Customers bolt their tools to this last rotating part of a robot arm, so its front must follow ISO 9409-1-50-7-M6: 63 h8 outside, a 31.5 H7 recess, and seven M6 threads plus one 6 H7 pin hole at 45° steps on a 50 circle. Zero is the output face of the gear behind it; the tool face lies at 26 mm. The gear output is 66 mm across, stands 6 mm proud, and has eight M4 threads, also on a 50 circle. A lip seal for an 80 mm surface runs from -4 to 4, and a 3 mm zeroing pin meets that surface at 7. Grease must not reach the tool; a 29 × 2.5 O-ring is available. Loads are 15 kg, 150 mm ahead of the face and 120 mm off its axis, and 56 N m of peak torque. 500 a year.

Tools are changed often and hang up to 28 N m on the face, so threads and fits must last: 42CrMo4, turned, then drilled, tapped and reamed.

Gear screws and tool threads share one 50 mm circle. I turn the M4 screws by 22.5° against the M6 pattern. Centres are then 9.75 mm apart, and 3 mm of steel remains between each 7.5 mm counterbore and its neighbouring thread. The heads sit in counterbores 9 mm deep and clamp 17 mm of steel.

A 66 mm bore, 5 deep, centres the flange on the gear. The middle stays solid, 17 mm thick between the O-ring recess and the tool's centring recess, so no grease comes through there, and the O-ring keeps what is in the gear's middle from the screw holes. Grease behind the lip seal can still creep under the flange's rim to those eight holes, and along the screws to the tool. A thin ring of liquid sealant on the gear's face, outside the screw holes, must shut that way at assembly.

Behind the 63 mm front, an 80 mm collar 15 mm long gives the seal its running surface. A V notch 1.5 mm deep marks zero and starts about 1 mm ahead of the seal. The collar's rear edge goes through the seal's lip when the flange is pushed in. The corners of a plain 0.3 mm chamfer can cut that lip, so the edge has a smooth 1 mm radius, which ends at -4, just short of the seal.

The part in CadQuery (millimetres):

```python
"""Tool flange. z runs along its axis toward the tool; the gear's output face, the brief's zero, lies at z = 114."""

import math
import cadquery as cq

FLANGE_X = 140
LEAD_IN = 0.5
PLAY = 0.04
O_RING = 2.5
PITCH = {3: 0.5, 4: 0.7, 5: 0.8, 6: 1, 8: 1.25, 10: 1.5, 12: 1.75, 16: 2}
CLEAR = {3: 3.4, 4: 4.5, 5: 5.5, 6: 6.6, 8: 9, 10: 11, 12: 14, 16: 18}
HAND_GEAR_OUTPUT = 66
HAND_GEAR_FACE = 30
HAND_GEAR_OUTPUT_CIRCLE = 50
O_RINGS = {"Flange": 29}
NOTCH_DEPTH = 1.5
NOTCH_RUN = 3
A6_SEAT = 84
HAND_SEAL = (80, 95, 8, 110)
SEAL_EDGE = 1  # the radius on the edge that is pushed through the seal's lip
A6_GAUGE_X = 121
A6_FACE = A6_SEAT + HAND_GEAR_FACE
START = A6_FACE - 5
STEP_X = 124
EDGE = 0.3


def pilot_hole(kind, d, depth):
    """Diameter and full depth of the hole that is drilled before a tap or reamer."""
    if kind == "ream":
        return round(d - (0.2 if d <= 13 else 0.5), 1), depth + 1
    return round(d - PITCH[d] + 0.01, 1), depth + 2 * PITCH[d]


def hole_cutter(kind, d, depth):
    """A tapped or reamed hole with its pilot hole, down from the origin."""
    pilot, full = pilot_hole(kind, d, depth)
    return (
        cq.Workplane("XZ")
        .polyline([
            (0, 0.1), (d / 2, 0.1), (d / 2, -depth),
            (pilot / 2, -depth), (pilot / 2, -full), (0, -full - 0.18 * pilot),
        ])
        .close()
        .revolve(360, (0, 0, 0), (0, 1, 0))
        .val()
    )


def notch_cutter():
    width = 2 * (NOTCH_DEPTH + LEAD_IN)
    mouth = cq.Plane(
        origin=(HAND_SEAL[0] / 2 + LEAD_IN, 0, A6_GAUGE_X + 1),
        xDir=(0, 0, 1),
        normal=(-1, 0, 0),
    )
    return cq.Workplane(mouth).slot2D(NOTCH_RUN + width, width).extrude(width / 2 - PLAY, taper=45)


seal_r = HAND_SEAL[0] / 2
tool_r = 63 / 2
gear_r = HAND_GEAR_OUTPUT / 2
ring_r = O_RINGS["Flange"] / 2 + O_RING
centring_r = 31.5 / 2

# turned body with the gear seat, O-ring recess and centring recess
piece = (
    cq.Workplane("XZ")
    .moveTo(0, A6_FACE + 2)
    .lineTo(ring_r, A6_FACE + 2)
    .lineTo(ring_r, A6_FACE)
    .lineTo(gear_r, A6_FACE)
    .lineTo(gear_r, START + LEAD_IN)
    .lineTo(gear_r + LEAD_IN, START)
    .lineTo(seal_r - SEAL_EDGE, START)
    .tangentArcPoint((seal_r, START + SEAL_EDGE), relative=False)
    .lineTo(seal_r, STEP_X - LEAD_IN)
    .lineTo(seal_r - LEAD_IN, STEP_X)
    .lineTo(tool_r, STEP_X)
    .lineTo(tool_r, FLANGE_X - EDGE)
    .lineTo(tool_r - EDGE, FLANGE_X)
    .lineTo(centring_r + LEAD_IN, FLANGE_X)
    .lineTo(centring_r, FLANGE_X - LEAD_IN)
    .lineTo(centring_r, FLANGE_X - 7)
    .lineTo(0, FLANGE_X - 7)
    .close()
    .revolve(360, (0, 0, 0), (0, 1, 0))
    .rotate((0, 0, 0), (0, 0, 1), 160)
)

# counterbores and screw holes
piece = (
    piece.copyWorkplane(cq.Workplane("XY", origin=(0, 0, FLANGE_X)))
    .polarArray(HAND_GEAR_OUTPUT_CIRCLE / 2, 22.5, 360, 8)
    .cboreHole(CLEAR[4], 7.5, FLANGE_X - A6_FACE - 17)
)

# tool threads
thread = hole_cutter("tap", 6, 10)
spots = [
    (25 * math.cos(math.radians(a)), 25 * math.sin(math.radians(a)))
    for a in range(135, 406, 45)
]
piece = piece.cut(
    cq.Workplane("XY", origin=(0, 0, FLANGE_X))
    .pushPoints(spots)
    .eachpoint(lambda loc: thread.moved(loc), True)
)

# pin hole
pin = hole_cutter("ream", 6, 7)
piece = piece.cut(cq.Workplane(obj=pin).translate((0, 25, FLANGE_X)))

# A6 notch
piece = piece.cut(notch_cutter())

result = piece
```
